- Handle on the left extension rail of a circuit breaker's cradle. Staff pull the rails out by it before they lift the breaker off.
- Datum, in mm with the breaker in service: x from the middle (left is negative), y back from the front cover's face, z from the floor.
- Rail: 3.04 thick, outer face at x −154.5, two 4.5 holes at y 38, z 64 and 100.
- At these holes the front cover leaves 5.6 beside the rail's inner face.
- The cradle's side plate starts at y 18. Its inner face is at x −172.96 below z 102, and at −164.46 above.
- A fixed guide bar lies beside the rail at x −154.94 to −164.46, from y 14 back and from z 117.4 to 146.
- The cradle's front wall stands at y 30, up to z 45. From x −147 to −160 it is open above z 22.
- Before anyone pulls, the drive has already brought the rail 46 forward.
- Pull: up to 250 N by hand, taken on this grip alone.
- 2000 a year, for indoor switchboards.

Fingers need an edge to hook behind, and the rail offers only a flat side. The grip is therefore an angle of 3.04 mm DC01 sheet, laser-cut, bent once and zinc-plated.

- **Flange:** it turns outward by 22.5 mm and is 79 mm high. Once the rail has come 46 mm forward, there are 51 mm between it and the side plate's edge, enough for a hand.
- **In service:** the flange lies at y 10 to 13, 5 mm in front of the side plate.
- **Fixing:** M4 threads in the leg take screws from inside the rail, so no nut has to be held on the outer side. A pan head 3.1 mm high fits the 5.6 mm beside the cover.
- **Strength:** 250 N at the flange's edge acts 21 mm from the leg. At the screw holes 56 mm of height remain, so the stress is 250 × 21/(56 × 3.04²/6) = 61 MPa.

Below z 50 the leg is cut back to 16 mm deep.

Fingers pull on the flange with up to 250 N, and square corners or sharp laser-cut edges would cut them. Its two free corners therefore have a radius of 5 mm in the blank. Its edges are rounded by 0.5 mm on both faces before bending and plating, and so are the leg's edges that run on from them.

CAD program (build123d, mm):

```python
"""Left rail grip."""

import math
from build123d import *

def polar(radius, angle, centre=(0, 0)):
    return centre[0] + radius * math.cos(math.radians(angle)), centre[1] + radius * math.sin(math.radians(angle))


def heading(p, q):
    return math.degrees(math.atan2(q[1] - p[1], q[0] - p[0]))


T3 = 3.04
RAIL_OUT, GRIP_FRONT, GRIP_OUT, GRIP_SPAN = 154.5, 10, 177, (35, 114)
GRIP_SCREWS = ((38, 64), (38, 100))


def outline(*corners):
    """A polygon; a third number rounds that corner."""
    with BuildSketch() as flat:
        Polygon(*[c[:2] for c in corners], align=None)
        for radius in sorted({c[2] for c in corners if c[2:] and c[2]}):
            fillet([v for v in flat.vertices() if any(c[2:] == (radius,) and math.dist(c[:2], (v.X, v.Y)) < 1e-5 for c in corners)], radius)
    return flat.sketch


def rect(u0, u1, v0, v1, radius=0):
    return outline((u0, v0, radius), (u1, v0, radius), (u1, v1, radius), (u0, v1, radius))


def discs(across, *centres):
    with BuildSketch() as flat:
        with Locations(*centres or [(0, 0)]):
            Circle(across / 2)
    return flat.sketch


def folded(thick, *points, radius=None):
    """The section of bent sheet: the points follow one face, and the metal lies to their left."""
    radius = radius or thick
    ways = [heading(p, q) for p, q in zip(points, points[1:])]
    near, far = [], []
    for p, a, b in zip(points, ways[:1] + ways, ways + ways[-1:]):
        bend = (b - a + 180) % 360 - 180
        radii = (0, 0) if abs(bend) < 1e-6 else (radius + thick, radius) if bend > 0 else (radius, radius + thick)
        near.append((*p, radii[0]))
        far.append((*polar(thick / math.cos(math.radians(bend / 2)), a + bend / 2 + 90, p), radii[1]))
    return outline(*near, *far[::-1])


def pad(axis, start, end, *sketches, draft=0, mode=Mode.ADD):
    """Extrudes sketches along an axis. They are drawn in (y, z) for X, (x, z) for Y and (x, y) for Z, and draft narrows them toward the end."""
    plane = {"X": Plane.YZ.offset(start), "Y": Plane.XZ.offset(-start), "Z": Plane.XY.offset(start)}[axis]
    way = Vector(*[(end - start) * (a == axis) for a in "XYZ"])
    faces = [plane * face for sketch in sketches for face in sketch.faces()]
    extrude([f if f.normal_at().dot(way) > 0 else -f for f in faces], amount=way.length, taper=draft, mode=mode)


def cut(axis, start, end, *sketches, draft=0):
    pad(axis, start, end, *sketches, draft=draft, mode=Mode.SUBTRACT)


def make_right_rail_grip():
    with BuildPart() as grip:
        pad("Z", *GRIP_SPAN, folded(T3, (RAIL_OUT, GRIP_FRONT + 40), (RAIL_OUT, GRIP_FRONT), (GRIP_OUT, GRIP_FRONT)))
        cut("X", RAIL_OUT, RAIL_OUT + T3, rect(26, 60, 30, 50, 2), discs(4, *GRIP_SCREWS))
        fillet(grip.edges().filter_by(Axis.Y).group_by(Axis.X)[-1], 5)  # fingers pull on this flange
        fillet(grip.edges().filter_by(Axis.Z).group_by(Axis.X)[-1], 0.5)  # runs on round the corners and along the leg
    return grip.part


part = make_right_rail_grip()

with BuildPart() as piece:
    add(part)
    mirror(about=Plane.YZ, mode=Mode.REPLACE)

result = piece.part
```
